- Job: catch the carriage of a linear axis when it overruns its stroke.
- Two work side by side at each end and share up to 25 J: 12.3 kg at the top speed of 2 m/s. The fully loaded carriage, 70.3 kg at 0.75 m/s, brings 20 J.
- Mounting: a flat aluminium face with one M4 thread, 7.5 mm deep, on the part's centre.
- Measured from that face, the carriage's flat end comes no nearer than 28 mm in normal work. A solid metal stop halts it at 12 mm.
- A ledge lies 11.5 mm above the centre at one end of the axis.
- 10 to 40 °C, some grease about.
- 1,600 a year.

Between 28 mm and the metal stop at 12 mm there is room for a free length and a stroke. I choose 22 mm long, which leaves at least 6 mm free in normal work and gives 10 mm of squeeze. Each bumper must take 12.5 J, so its mean force is at least 12.5/0.010 = 1,250 N.

A diameter of 20 fits under the ledge at rest. Near full squeeze the rubber bulges against it, which the test must cover too. Urethane of about 85 Shore A stands grease and repeated blows; I estimate 28 J for a pair, only 3 J above the need and still to be tested.

An M4 screw holds it through a stepped hole. Its head seats 4 mm above the foot and ends at 8 mm, so at full squeeze the carriage is still 4 mm from steel. An M4 x 10 then reaches 6 mm into the thread. The shape is round and the hole only widens toward the tip, so a plain mould that parts at the foot makes it. The tip's edge has a 1.5 mm radius.

The model, in OpenSCAD:

```openscad
// Bumper.

$fn = 96;

CLEAR = 4.5;
COUNTERBORE = 8;
BUMPER_D = 20;
BUMPER_L = 22;
BUMPER_SEAT = 4;
BUMPER_R = 1.5;
eps = 0.01;

// A turned diameter along z, its top rim rounded.
module round_step(d, start, end, r) {
    translate([0, 0, start])
        rotate_extrude()
            hull() {
                square([d / 2, end - start - r]);
                square([d / 2 - r, end - start]);
                translate([d / 2 - r, end - start - r])
                    intersection() {
                        circle(r);
                        square(r);
                    }
            }
}

// A hole from the top, down to the seat at the wider diameter.
module counterbore(top, seat) {
    translate([0, 0, -eps])
        cylinder(d = CLEAR, h = top + 2 * eps);
    translate([0, 0, seat])
        cylinder(d = COUNTERBORE, h = top - seat + eps);
}

difference() {
    round_step(BUMPER_D, 0, BUMPER_L, BUMPER_R);
    counterbore(BUMPER_L, BUMPER_SEAT);
}
```
